- One sheet of a four-pole rotor core, 90 mm long in all, which carries magnets on its outside.
- Shaft: knurled seat of 22.08 mm diameter. The core is pressed on and has no key.
- Magnets: four arcs round the core, each 72° wide and 3 mm thick, with an inner radius of 18.15 mm. They are glued on, and must find their angle without a jig.
- Glue line: 0.05 mm.
- Torque: 18 N m peak over the whole core; up to 7,000 rpm.
- A sheet 0.5 mm thick is wanted, so 540,000 are needed a year.

At half a million a year, stamping is the only sensible way. M400-50A is an electrical steel rolled at the 0.5 mm asked for. A compound die cuts bore and rim in one stroke, so they are true to each other and the magnets run true to the shaft.

The rim is 36.2 mm across, so its radius is the magnets' inner radius less the glue line. The 22 mm bore gives 0.08 mm of grip on the knurl. Each sheet then has to pass only 18 / 180 = 0.1 N m.

Four nibs fill the 18° gaps between the magnets, less 0.15° of play on each side. They are the jig: a magnet is laid between two of them. They stand only 0.8 mm high, against 3 mm of magnet, which is enough to find the edge and leaves most of the gap between poles free of iron that would short their flux.

The model, in CadQuery:

```python
"""Rotor lamination."""

import math
import cadquery as cq

SHEET_T = 0.5
POLES = 4
ROTOR_CORE_D = 36.2
CORE_SEAT_D = 22
MAGNET_ARC = 72
NIB_H, NIB_PLAY = 0.8, 0.15  # nibs on the sheets set the magnets; the play is in degrees a side


def polar(radius, degrees):
    return radius * math.cos(math.radians(degrees)), radius * math.sin(math.radians(degrees))


def ring_sector(inner, outer, half_angle):
    return (
        cq.Workplane("XY")
        .moveTo(*polar(outer, -half_angle))
        .threePointArc((outer, 0), polar(outer, half_angle))
        .lineTo(*polar(inner, half_angle))
        .threePointArc((inner, 0), polar(inner, -half_angle))
        .close()
    )


NIB_HALF_ANGLE = (360 / POLES - MAGNET_ARC) / 2 - NIB_PLAY

sheet = cq.Workplane("XY").circle(ROTOR_CORE_D / 2).circle(CORE_SEAT_D / 2).extrude(SHEET_T)

nib = ring_sector(ROTOR_CORE_D / 2 - 1, ROTOR_CORE_D / 2 + NIB_H, NIB_HALF_ANGLE).extrude(SHEET_T)
for i in range(POLES):
    sheet = sheet.union(nib.rotate((0, 0, 0), (0, 0, 1), (180 + 360 * i) / POLES))

result = sheet
```
